This is the fixed core of a small outrunner motor for a racing drone. It carries the stator and both bearings and bolts to the arm. Datum: the arm's face, on the motor's axis, z up, in mm.

- Arm: four M3 screws on a 16 circle, reaching up to z = 3.1.
- Stator: bore 10.64, glued on, from z = 6.8 to 13.8; its coils hang down to z = 5.2.
- Bearings: two 684 (4 x 9 x 4), pressed in with retaining compound, which holds their outer rings when the motor is hot. The shaft's shoulder rests on the upper one at z = 14.5. An O-ring under the lower one, at z = 1, preloads the pair, so the distance between them must be held closely.
- The bell turns above z = 5.3. Three leads leave toward -x, within 3 to each side.
- Loads: 16 N of thrust upward, 0.19 N m of torque.
- 20,000 a year.

Both bearing seats and the stator's column must share one axis, which turning gives. The part is turned from 7075 bar, and its feet are then milled.

A web between the seats, from z = 5 to 10.5, stops both outer rings. Its faces are held to ±0.02 mm, because they set the O-ring's squeeze. Thrust passes from the lower bearing into this web. The seats are 8.99 mm, a light press for a 9 mm ring; the upper one leaves a 0.8 mm wall in the 10.6 mm column. A 12 mm hub below gives the stator a step to stand on at z = 6.8.

Four feet, 3.2 mm thick, reach out to the screws and stay 2 mm below the coils. Their M3 threads run right through, so the screw's whole 3.1 mm engages. Torque puts only 0.19 / (4 x 0.008) = 6 N on each screw. Between the feet the metal is cut away, which saves mass and lets the leads out.

The part in CadQuery (millimetres):

```python
"""Motor base."""

import math
import cadquery as cq

EDGE_BREAK = 0.3
MOTOR_SCREW_R = 16 / 2
BASE_T, BASE_HUB_D, BASE_FOOT_D, BASE_FILLET = 3.2, 12, 6.2, 1.6
COLUMN_D, COLUMN_TOP, COLUMN_WEB_D = 10.6, 14.5, 7.5
BEARING_W = 4
BEARING_SEAT = 8.99
BEARING_Z = (1, COLUMN_TOP - BEARING_W)
STATOR_Z = 6.8


def turned(corners):
    """A half section (r, z), revolved about z."""
    return cq.Workplane("XZ").polyline(corners).close().revolve(360, (0, 0), (0, 1))


def make_foot():
    diagonal = cq.Workplane(cq.Plane(origin=(0, 0, 0), xDir=(1, 1, 0), normal=(0, 0, 1)))
    slot_length = 2 * MOTOR_SCREW_R + BASE_FOOT_D
    star = diagonal.circle(BASE_HUB_D / 2 + 0.3).extrude(BASE_T)
    for angle in (0, 90):
        star = star.union(diagonal.slot2D(slot_length, BASE_FOOT_D, angle).extrude(BASE_T))
    return (
        star.edges("|Z")
        .filter(lambda e: math.hypot(e.Center().x, e.Center().y) < MOTOR_SCREW_R - 1)
        .fillet(BASE_FILLET)
    )


def make_motor_base():
    c, seat, web, column = EDGE_BREAK, BEARING_SEAT / 2, COLUMN_WEB_D / 2, COLUMN_D / 2
    lower, upper = BEARING_Z[0] + BEARING_W, BEARING_Z[1]
    body = turned([
        (0, 0), (BASE_HUB_D / 2, 0), (BASE_HUB_D / 2, STATOR_Z), (column, STATOR_Z),
        (column, COLUMN_TOP - c), (column - c, COLUMN_TOP), (0, COLUMN_TOP),
    ])
    bore = turned([
        (0, 0), (seat + c, 0), (seat, c), (seat, lower), (web, lower), (web, upper),
        (seat, upper), (seat, COLUMN_TOP - c), (seat + c, COLUMN_TOP), (0, COLUMN_TOP),
    ])
    screws = (
        cq.Workplane("XY")
        .polarArray(MOTOR_SCREW_R, 45, 360, 4)
        .circle(3 / 2)  # M3
        .extrude(BASE_T)
    )
    return make_foot().union(body).cut(bore).cut(screws)


result = make_motor_base()
```
